A mobile robot needs to notice a floor edge just outside its round base, which has a radius of 300 mm. Five small range sensors do this, each on a holder under the chassis; that is 750 holders a year.

Measure radii from the robot's centre and depths down from the chassis plate's underside, which is 70 mm above the floor.
- Sensor: a 28 × 12 mm board with two holes 20 mm apart for 2.9 mm screws. Its back is centred at radius 267, depth 14, and it looks outward and down at 45 degrees.
- Plate: 4 mm stainless, edge at radius 280. Two 3.4 mm holes, 20 mm apart, at radius 250; screws come from above.
- Cable: rises through a 13.6 mm laser-cut hole at radius 258.
- Body hem: its inner lip is at radius 286, depth 17 to 20; the sensor looks out under it.

Stay within 20 mm of depth. The load is only the sensor's few grams and driving shocks.

Aim matters more than strength here. From depth 14 the sensor is 56 mm above the floor, so at 45 degrees it meets the floor at radius 267 + 56 = 323, 23 mm outside the base.

I print the holder in PA12. The sloping seat, the sleeve and the crossing cable bores then come in one piece, and 750 a year doesn't have to pay for a mould.

It is a 30 mm wide block cut off at 45 degrees, and it reaches 19 mm down. Screws form their own thread in 2.3 mm holes: 9 mm deep behind the sensor, 10 mm deep under the plate.

The laser-cut edge of the chassis hole could chafe the cable. A 13 mm sleeve therefore rises through the hole and stands 2 mm above the plate. Its 10 mm bore meets an 8 mm hole from the sensor's seat, so the lead stays inside the block all the way.

The model, in CadQuery:

```python
"""Drop holder. Hangs under the chassis, and aims a sensor at the floor just outside the hem.
The origin lies on the floor at the robot's centre; z points up, -y points outward, and the plate's underside is at z = 70."""

import math
import cadquery as cq

PILOT = {2.9: 2.3, 4.2: 3.3}  # for screws that form their thread in nylon
CASTOR_H = 70
CHASSIS_R, CHASSIS_T = 280, 4
DROP_R = 267
DROP_Z = 56
DROP_TILT = 45
DROP_W, DROP_H, DROP_BACK, DROP_SCREWS, DROP_SCREW_R, DROP_LEAD_R = 30, 14, 244, 20, 250, 258
LEAD_HOLE, LEAD_SLEEVE = 10, 13


def sin(angle):
    return math.sin(math.radians(angle))


def cos(angle):
    return math.cos(math.radians(angle))


DROP_SEAT = cq.Plane(origin=(0, -DROP_R, DROP_Z), xDir=(1, 0, 0), normal=(0, -sin(DROP_TILT), -cos(DROP_TILT)))

low = DROP_Z - DROP_H / 2 * sin(DROP_TILT)
holder = (
    cq.Workplane("YZ")
    .polyline([
        (-DROP_BACK, low),
        (-DROP_R + DROP_H / 2 * cos(DROP_TILT), low),
        (-CHASSIS_R, DROP_Z + (CHASSIS_R - DROP_R) * sin(DROP_TILT) / cos(DROP_TILT)),
        (-CHASSIS_R, CASTOR_H),
        (-DROP_BACK, CASTOR_H),
    ])
    .close()
    .extrude(DROP_W / 2, both=True)
)

# a sleeve leads the wires through the chassis
holder = (
    holder.copyWorkplane(cq.Workplane("XY", origin=(0, -DROP_LEAD_R, CASTOR_H)))
    .circle(LEAD_SLEEVE / 2)
    .extrude(CHASSIS_T + 2)
    .faces(">Z")
    .workplane(centerOption="CenterOfMass")
    .hole(LEAD_HOLE, CASTOR_H + CHASSIS_T + 2 - DROP_Z)
)

holder = (
    holder.copyWorkplane(cq.Workplane(DROP_SEAT))
    .pushPoints([(0, 0)])
    .hole(LEAD_HOLE - 2, 10)
    .copyWorkplane(cq.Workplane(DROP_SEAT))
    .pushPoints([(-DROP_SCREWS / 2, 0), (DROP_SCREWS / 2, 0)])
    .hole(PILOT[2.9], 9)
)

holder = (
    holder.copyWorkplane(cq.Workplane("XY", origin=(0, -DROP_SCREW_R, CASTOR_H)))
    .pushPoints([(-DROP_SCREWS / 2, 0), (DROP_SCREWS / 2, 0)])
    .hole(PILOT[2.9], 10)
)

result = holder
```
